- Pulls one column of an audio stand together, from an anchor under the top shelf to a foot that acts as the nut.
- Datum: the anchor's lower face; distances run down from it.
- Anchor: blind M8 x 1.25 thread from 2.5 to 12.5 mm above the datum. The rod stops at its end.
- Foot: M8 x 1.25 thread lying 679.5 to 690.5 mm below the datum when the stack is solid. It must be able to climb 5 mm further. The foot is hollow down to 752.5 mm.
- Between them the rod passes 8.5 mm holes in the spacers and 12 mm holes in glass shelves.
- The owner fits it by hand, without tools, and should not be able to fit it the wrong way round.
- Pull: 600 N. It carries no weight, but stands upright alone while shelves are lowered over it.
- Parcel limit: 800 mm.
- Quantity: 80,000 a year.

Both ends are alike, so either can go into the anchor. The rod is 715 mm long: 12.5 mm above the datum and 702.5 mm below. Its lower end therefore meets the foot's thread 23 mm before the stack is solid, and the owner can start the foot without squeezing anything.

Each end has 30 mm of M8 thread. At the foot that starts 672.5 mm below the datum, which leaves 7 mm to climb where 5 mm is asked. Chamfers of 1.2 mm help the ends into their threads.

The pull gives 600 / 36.6 = 16 MPa in the thread, so low-carbon steel is ample, and it is ductile enough for thread rolling. Wire is straightened, cut, turned down at the ends to about 7.1 mm, chamfered, rolled and zinc plated. The plating must stay thin enough for the threads to run by hand.

CAD program (CadQuery, mm):

```python
"""Tie rod, upright, with z = 0 at its lower end, 702.5 mm below the datum."""

import cadquery as cq

THREAD = 8
ROD_L = 715
ROD_CHAMFER = 1.2

result = (
    cq.Workplane("XY")
    .circle(THREAD / 2)
    .extrude(ROD_L)
    .edges("%CIRCLE")
    .chamfer(ROD_CHAMFER)
)
```
